- Two of these hold a 1.08 kg battery down in the floor pan of a small robot. Datum: the tops of the screw pillars, on the battery's centre line.
- Battery: 72 mm wide, top at 29.5 mm.
- Foam pads, 3 mm thick, lie on its top and sides, to be squeezed to 2 mm. The top pad is 16 mm wide and 48 mm long across the battery; the side pads are centred 12 mm up.
- Pillars: 7 mm across, one on each side, 48 mm from the centre line, with M3 threads.
- The robot is thrown about in vans: 5 g in any direction, so 27 N upward on each strap.
- Depot staff remove it with a hand key to change the battery.
- 400 a year.

Battery and pads set the inside: 72 + 2 x 2 = 76 mm wide and 29.5 + 2 = 31.5 mm high. A hat-shaped strip of 5052 sheet gives that with four bends, feet first and then the legs, and needs no tool of its own.

The strip is 16 mm wide, like the top pad. At 5 g the top bends most at its middle: 13.5 N x (38 - 12) mm = 350 N mm on a 16 x 1.5 mm section, or 58 MPa. Sideways, 27 N on one leg, 12 mm up, gives about 320 N mm. The sheet yields at about 190 MPa, so 1.5 mm is enough, even with the ends taken as free to turn.

The feet run out to 54 mm, past the pillars. Their holes are 4 mm for M3 screws, because four bends add up their errors and the feet must still find both threads. Inside radii are 1.5 mm, equal to the thickness, which this alloy bends without cracking. Tumbling rounds the edges that lie near foam and wires.

CAD program (build123d, mm):

```python
"""Battery strap."""

from build123d import *

TRAY_Z = 20
TRAY_T = 2.5
FLOOR_Z = TRAY_Z + TRAY_T
STRAP_Z = 30
BATTERY = (190, 72, 35)
PAD_GAP = 2
STRAP_W = 16
STRAP_T = 1.5
STRAP_R = 1.5
STRAP_FOOT = 54
STRAP_SCREW_Y = 48
STRAP_HOLE = 4
STRAP_HALF, STRAP_H = BATTERY[1] / 2 + PAD_GAP, FLOOR_Z + BATTERY[2] + 2 * PAD_GAP - STRAP_Z


def across(points):
    """A run of corners, followed by its mirror image in x."""
    return [*points, *[(-p[0], *p[1:]) for p in reversed(points)]]


def outline(points):
    """A sketch through corners (x, y) or (x, y, fillet radius)."""
    with BuildSketch() as sketch:
        Polygon(*[p[:2] for p in points], align=None)
        for radius in sorted({p[2] for p in points if len(p) > 2}):
            fillet([sketch.vertices().sort_by_distance((p[0], p[1], 0))[0] for p in points if p[2:] == (radius,)], radius)
    return sketch.sketch


t, r = STRAP_T, STRAP_R
outside = [(STRAP_FOOT, 0), (STRAP_FOOT, t), (STRAP_HALF + t, t, r), (STRAP_HALF + t, STRAP_H + t, r + t)]
inside = [(-STRAP_HALF, 0, r + t), (-STRAP_HALF, STRAP_H, r)]
with BuildPart() as strap:
    extrude(Plane.XZ * outline(across(outside) + across(inside)), STRAP_W / 2, both=True)
    with GridLocations(2 * STRAP_SCREW_Y, 0, 2, 1):
        Hole(STRAP_HOLE / 2)

result = strap.part
```
